- Closes the body side of a knee drive over its circuit board, and comes off for service.
- Datum: the cover's outer face; heights run into the drive.
- Drum: 77 mm outside, ends at 7 mm. Bore 73.6 mm as far as height 14.5, and from there as cast, about 73.1 mm at the pockets; opened to 74.8 mm for the first 1.5 mm to take a 1 mm O-ring.
- Three pockets in the bore, 120° apart, 0.45 mm deep from the 73.6 mm bore, heights 15.4 to 17.4.
- A metal disc, 65 × 0.8 mm, lies flush in the outer face and takes knocks of 100 N.
- The board, 60 mm across, has its face 3.8 mm from the datum, and its parts point toward the cover.
- Rain and sweat, IP54; it lies next to the leg.
- Volume: 10,000 a year.

The metal disc closes the middle, so the moulding is only a ring. A ledge 2.2 mm wide carries the disc's edge and leaves the space over the board free. PC-ABS is tough enough for knocks and springy enough for snaps.

A spigot enters the bore with 0.15 mm of play and forms the inner wall of the O-ring's room, 0.76 mm deep, so the 1 mm cord is squeezed 24%.

Three tabs about 10 mm wide run on from the spigot to the pockets. Each barb passes the 73.6 mm bore by 0.4 mm. On a tab 1 mm thick at its root, bending over 6.9 mm, that strains the plastic by 1.5 × 1 × 0.4 / 6.9² = 1.3%, low enough for it to spring back. But the drum is bored only to height 14.5. The tabs measure 73.3 mm across, so their blunt ends would land on the step to the cast bore, by about 0.1 mm. Past it the barbs would have to bend by 0.65 mm, which strains them by 1.5 × 1 × 0.65 / 6.9² = 2.0%, too much to repeat at each service. So the drum's designer is asked to run the 73.6 mm bore on to height 17.5; the tabs end at 17.2, and are drawn for that bore. Nothing reaches the tabs from outside, so barbs with square backs would lock the cover in, and it couldn't come off for service unbroken. Their backs slope at 45° instead, and a notch in the cover's rim, 8 mm wide, 0.8 mm high and 0.6 mm deep, takes a screwdriver's blade. Prising the cover off, and how hard a pull it stands, are still to be tested. The barbs need two slides in the tool. The outer edge slopes back from the leg and is rounded to 2 mm where the slope meets the side; its corner at the outer face is blunt, 133°, but not rounded.

The part in CadQuery (millimetres):

```python
"""Knee cover."""

import math
import cadquery as cq

RIM_Z = 7  # the drum's open end
SPIGOT_PLAY = 0.15
SNAP_ANGLES, SNAP_Z, SNAP_POCKET, SNAP_BARB = (60, 180, 300), (15.4, 17.4), (25, 0.45), 0.4  # angles from where the harness enters the drum; the pockets' heights, diameter and depth
DRUM_WALL = 1.7
LID_WALL = 1
LID_COVE = 1.5
DRAFT = 1.5
LID_PLATE, LID_LEDGE, SPIGOT_WALL = (65, 0.8), 2.2, 0.95  # the metal disc in an inner cover, which takes a knock without reaching the board, and the ledge that it is bonded on
KNEE = dict(r=38.5)


def slant(angle):
    return math.tan(math.radians(angle))


def turned(profile):
    """The solid of a half section (radius, z)."""
    return cq.Workplane("XZ").polyline(profile).close().revolve()


def pad(x, y, length, width, z0, z1, draft=DRAFT):
    """A block, length x width at z0, that narrows toward z1."""
    less = abs(z1 - z0) * slant(draft)
    return (
        cq.Workplane("XY", origin=(x, y, z0))
        .rect(length, width)
        .workplane(offset=z1 - z0)
        .rect(length - 2 * less, width - 2 * less)
        .loft(ruled=True)
    )


drum_bore = KNEE["r"] - DRUM_WALL


def snap_centre():
    """How far from the axis the cutter of a snap pocket stands."""
    return drum_bore + SNAP_POCKET[1] - SNAP_POCKET[0] / 2


BARB_Z = SNAP_Z[0] + SNAP_BARB + 0.1  # the barb's crest; its sloping back has 0.1 of play over the pocket's edge


def snap_tab():
    """A tab on the cover's spigot. Its barb leads in at 30 degrees and out at 45, and strains it by 1.3% in a bore of 73.6 mm"""
    seat, crest, top = drum_bore - SPIGOT_PLAY, SNAP_POCKET[0] / 2 - SNAP_POCKET[1] + SNAP_BARB, SNAP_Z[1] - 0.2
    barb = turned([(0, BARB_Z - 0.7), (crest - 0.7, BARB_Z - 0.7), (crest, BARB_Z), (crest, BARB_Z + 0.1), (crest - 0.7, top), (0, top)])
    return (
        cq.Workplane("XY", origin=(0, 0, RIM_Z + 2))
        .circle(seat)
        .extrude(top - RIM_Z - 2)
        .union(barb.translate((snap_centre(), 0, 0)))
        .intersect(pad(seat, 0, 8, 10.4, RIM_Z + 1, top + 1, 3))
        .cut(turned([(0, RIM_Z + 2), (seat - SPIGOT_WALL - 0.05, RIM_Z + 2), (seat - SPIGOT_WALL + 0.03, top), (0, top)]))
    )


r, seat, edge, floor = KNEE["r"] - 0.15, drum_bore - SPIGOT_PLAY, LID_PLATE[0] / 2, LID_PLATE[1] + 0.05
shoulder = (r - 0.1, 5)
coves = [(seat - SPIGOT_WALL - 0.1, 4.2), (edge + 1, floor + LID_WALL)]
points = [
    (edge - LID_LEDGE, floor),
    (edge + 0.1, floor),
    (edge + 0.15, 0),
    (edge + 1.1, 0),
    shoulder,
    (r, RIM_Z),
    (seat, RIM_Z),
    (seat, RIM_Z + 2),
    (seat - SPIGOT_WALL - 0.05, RIM_Z + 2),
    *coves,
    (edge - LID_LEDGE + 0.05, floor + LID_WALL),
]
profile = cq.Sketch().polygon([*points, points[0]])
for corner, radius in [(shoulder, 2), (coves[0], LID_COVE), (coves[1], LID_COVE)]:
    profile = profile.reset().vertices(cq.selectors.NearestToPointSelector((*corner, 0))).fillet(radius)
profile = profile.reset()

cover = cq.Workplane("XZ").placeSketch(profile).revolve()
tab = snap_tab()
for angle in SNAP_ANGLES:
    cover = cover.union(tab.rotate((0, 0, 0), (0, 0, 1), angle))
cover = cover.cut(pad(-r, 0, 1.2, 8, RIM_Z + 1, RIM_Z - 0.8))  # a notch to prise the cover off by, opposite the harness

result = cover
```
